- Job: closes a drone's centre frame from above and carries its electronics box.
- Datum: frame centre, nose toward -y. Three 28 mm arm tubes run out at 270, 150 and 30 degrees.
- Under it, 8 mm wide tube clamps at 26 and 66 mm along each arm, with M3 bolts 20 mm to each side.
- M3 spacers below at (±86.6, 72.0).
- M3 screws that hold the box and two side panels at (±46.9, -35.7) and (±30.9, -63.5).
- M3 posts on top at (±32.5, -87).
- Cable grommets for a 2 mm panel: 30 mm hole at (0, 0), 20 mm at (0, 48), 16 mm at (27, -45).
- Worst load: in a hard landing a clamp pushes up with 400 N between its bolts.
- Outdoors, in showers. Low mass counts, but so does cost.
- 30 a year.

The clamp's push sets the material. Spread over the tube's 28 mm, between bolts 40 mm apart, 400 N gives 400 x (40/4 - 28/8) = 2.6 N m. If a strip twice as wide as the clamp, 16 x 2 mm, resists, that is 244 MPa: close to the 275 or so of 6061, but half of 7075-T6's 500. The grommets want 2 mm as well.

Carbon laminate would be lighter, but costs more to buy and cut. A flat 7075 plate comes off the laser with all its holes, and is then deburred and anodised.

The outline follows the loads: a tongue about 50 mm wide along each arm, with straight edges between. The two posts at y = -87 fall outside the nose tongue, so an 11 mm wide bar with round ends crosses it there and leaves 3.8 mm of metal round each hole. Screw holes are 3.4 mm, so that bolts from three arms find their places together.

The model, in FreeCAD:

```python
"""Upper plate."""

import math
import FreeCAD as App
import Part
from FreeCAD import Vector

ARMS = {"nose": 270, "left": 150, "right": 30}
M3_CLEAR = 3.4
PLATE_T = 2
PLATE_CORNER = 4
TONGUE = [(84, 25.5), (117, 24), (124, 15)]  # the plates' edge: along an arm, half width
PLATE_EAR_D = 11
CLAMP_STATIONS = (26, 66)
CLAMP_BOLT = 20
TIE_STATION = 111
TIE_SIDE = 19
PANEL_OUT = 63
PANEL_SHIFT = 23.5
PANEL_BOSS = 16
PANEL_BOSS_IN = 4.5
GROMMETS = {"tiny": (12, 8, 16, 2), "small": (16, 12, 20, 2), "middle": (20, 15, 25, 2), "large": (30, 24, 37, 2.2)}  # hole, bore, flange, lip
LEAD_UPPER = (0, 48)
CAMERA_WAY = (27, -45)
FRONT_POSTS = [(-32.5, -87), (32.5, -87)]


def on_arm(angle, along, side=0):
    """The place in plan that lies so far along an arm and so far to its left."""
    c, s = math.cos(math.radians(angle)), math.sin(math.radians(angle))
    return (along * c - side * s, along * s + side * c)


def upright_edges(shape):
    return [e for e in shape.Edges if abs(e.CenterOfMass.z - PLATE_T / 2) < 0.01]


CLAMP_BOLTS = [on_arm(a, along, s * CLAMP_BOLT) for a in ARMS.values() for along in CLAMP_STATIONS for s in (-1, 1)]
TIES = [on_arm(ARMS["left"], TIE_STATION, -TIE_SIDE), on_arm(ARMS["right"], TIE_STATION, TIE_SIDE)]
PANELS = [(ARMS["nose"] - 60, PANEL_SHIFT), (ARMS["nose"] + 60, -PANEL_SHIFT)]
PANEL_SCREWS = [on_arm(a, PANEL_OUT - PANEL_BOSS_IN, shift + s * PANEL_BOSS) for a, shift in PANELS for s in (-1, 1)]


def plate_outline():
    corners = [on_arm(a, along, side) for a in sorted(ARMS.values()) for along, side in [*[(x, -y) for x, y in TONGUE], *TONGUE[::-1]]]
    points = [Vector(x, y, 0) for x, y in corners]
    return Part.Face(Part.makePolygon(points + points[:1]))


plate = plate_outline().extrude(Vector(0, 0, PLATE_T))
plate = plate.makeFillet(PLATE_CORNER, upright_edges(plate))

# the ears of the front posts
(x1, y), (x2, _) = FRONT_POSTS
r = PLATE_EAR_D / 2
ears = Part.Wire([
    Part.Arc(Vector(x2, y - r, 0), Vector(x2 + r, y, 0), Vector(x2, y + r, 0)).toShape(),
    Part.LineSegment(Vector(x2, y + r, 0), Vector(x1, y + r, 0)).toShape(),
    Part.Arc(Vector(x1, y + r, 0), Vector(x1 - r, y, 0), Vector(x1, y - r, 0)).toShape(),
    Part.LineSegment(Vector(x1, y - r, 0), Vector(x2, y - r, 0)).toShape(),
])
plate = plate.fuse(Part.Face(ears).extrude(Vector(0, 0, PLATE_T))).removeSplitter()
plate = plate.makeFillet(1.5, [e for e in upright_edges(plate) if abs(abs(e.CenterOfMass.y - y) - r) < 0.01 and abs(e.CenterOfMass.x) < x2 - 1])

holes = [(place, M3_CLEAR) for place in [*CLAMP_BOLTS, *TIES, *PANEL_SCREWS, *FRONT_POSTS]]
for place, size in (((0, 0), "large"), (LEAD_UPPER, "middle"), (CAMERA_WAY, "small")):
    holes.append((place, GROMMETS[size][0]))
plate = plate.cut([Part.makeCylinder(d / 2, PLATE_T + 2, Vector(*place, -1)) for place, d in holes])

result = plate
Part.show(result)
```
